Two discs smooth cement screed and throw the surplus forward. Design the guard round them.

Datum: midway between the spindles, at the discs' underside; X forward, Z up.
- Discs: 120 mm across, at Y = ±65, turning against each other at 600 rpm. Their paddles reach Z = 41.
- Gear case above: sides at a radius of 72 mm round each spindle, joined by flats at X = ±72, from Z = 70 to 94. Four screw bosses of the same height, at X = ±53, Y = ±118, stand 10 mm out from the round sides. The flats have M4 threads at Y = ±28, Z = 81.
- Behind lies finished floor, which must stay clean. Raw mortar comes in from ahead and from both flanks; the mouth must be open for 100 mm back from the discs' front edge.
- Grains measure up to 8 mm.
- Bolt heads at Z = 16 to 20 must be reached with a spanner.

It meets thrown mortar and toes, and is scrubbed daily. 200 a year.

One band can do both jobs if its lower edge changes height. I use 1.5 mm 304 sheet, because it lives in wet cement. It is laser-cut flat and rolled at both ends to the gear case's outline.

The inside radius of 72 mm leaves 12 mm round the discs, so an 8 mm grain does not wedge. Behind, the skirt comes down to 2 mm above the discs' underside and stops the throw. It wraps 55 degrees of each disc and ends 72 × cos 55° = 41 mm behind the spindles. With the disc's 60 mm ahead of them, the mouth is 101 mm deep.

Round the flanks and the front the edge rises to Z = 46. That is above the paddles, lets the mortar under, and gives a spanner access. It does not keep toes out: a shoe passes under the edge and meets a disc after 12 mm, where ISO 13857 asks for 180 mm behind a slot of this height. A lower edge would hold back the mortar, and a safety scanner would stop the discs at every wall. So I ask the designer of the controls for a safety-rated radio remote with a hold-to-run button, without which the discs must not turn. On its release the motor's driver has to brake them to a stop within 0.5 s and then cut the torque, because discs that are only switched off run on. The remote's holder stands clear of the discs, and lets go when anyone comes within 1.6 m/s × (1 s to react + 0.5 s) + 1.2 m = 3.6 m of them (walking speed and reach from ISO 13855).

Tabs 84 mm wide rise to the case's threads, front and rear. The band's 1 mm seam splits the front tab, and each half has its own screw, so the case holds it shut.

The model, in OpenSCAD:

```openscad
// Tool shroud.

$fn = 192;
eps = 0.01;

BOTH = [-1, 1];
CLEAR_4 = 4.5;
THIN = 1.5;
SPINDLE_Y = 65;
CASE_R = 72;
SHROUD_Z = [2, 69];  // the skirt ends behind the 100 mm mouth
SHROUD_TOE_Z = 46;
SHROUD_WRAP = 55;
SHROUD_TAB = [84, 90];
SHROUD_SCREW = [28, 81];
SHROUD_SEAM = 1;

// A slot around both spindles.
module slot(r) {
    hull()
        for (k = BOTH)
            translate([0, k * SPINDLE_Y]) circle(r);
}

// A tab with its screw holes, drawn with y across and z up.
module tab() {
    difference() {
        translate([-SHROUD_TAB[0] / 2, SHROUD_TOE_Z])
            offset(r = 5) offset(delta = -5)
                square([SHROUD_TAB[0], SHROUD_TAB[1] - SHROUD_TOE_Z]);
        for (k = BOTH)
            translate([k * SHROUD_SCREW[0], SHROUD_SCREW[1]]) circle(d = CLEAR_4);
    }
}

// Rings both rotors. Behind them it comes down to the screed, and keeps their throw off the finished floor;
// at the flanks and ahead the raw mortar passes under it, and so can a toe: the discs may turn only while the remote's button is held
module tool_shroud() {
    far = 2 * CASE_R;
    back = [-far * cos(SHROUD_WRAP), SPINDLE_Y + far * sin(SHROUD_WRAP)];

    difference() {
        union() {
            difference() {
                translate([0, 0, SHROUD_Z[0]])
                    linear_extrude(SHROUD_Z[1] - SHROUD_Z[0])
                        difference() {
                            slot(CASE_R + THIN);
                            slot(CASE_R);
                        }
                linear_extrude(SHROUD_TOE_Z)
                    polygon([
                        [0, -SPINDLE_Y], [back[0], -back[1]], [far, -SPINDLE_Y - far],
                        [far, SPINDLE_Y + far], back, [0, SPINDLE_Y]
                    ]);
            }
            for (s = BOTH)
                translate([s * (CASE_R + THIN / 2), 0, 0])
                    rotate([90, 0, 90])
                        linear_extrude(THIN, center = true) tab();
        }
        translate([0, -SHROUD_SEAM / 2, 0])
            cube([far, SHROUD_SEAM, SHROUD_TAB[1] + eps]);
    }
}

tool_shroud();
```
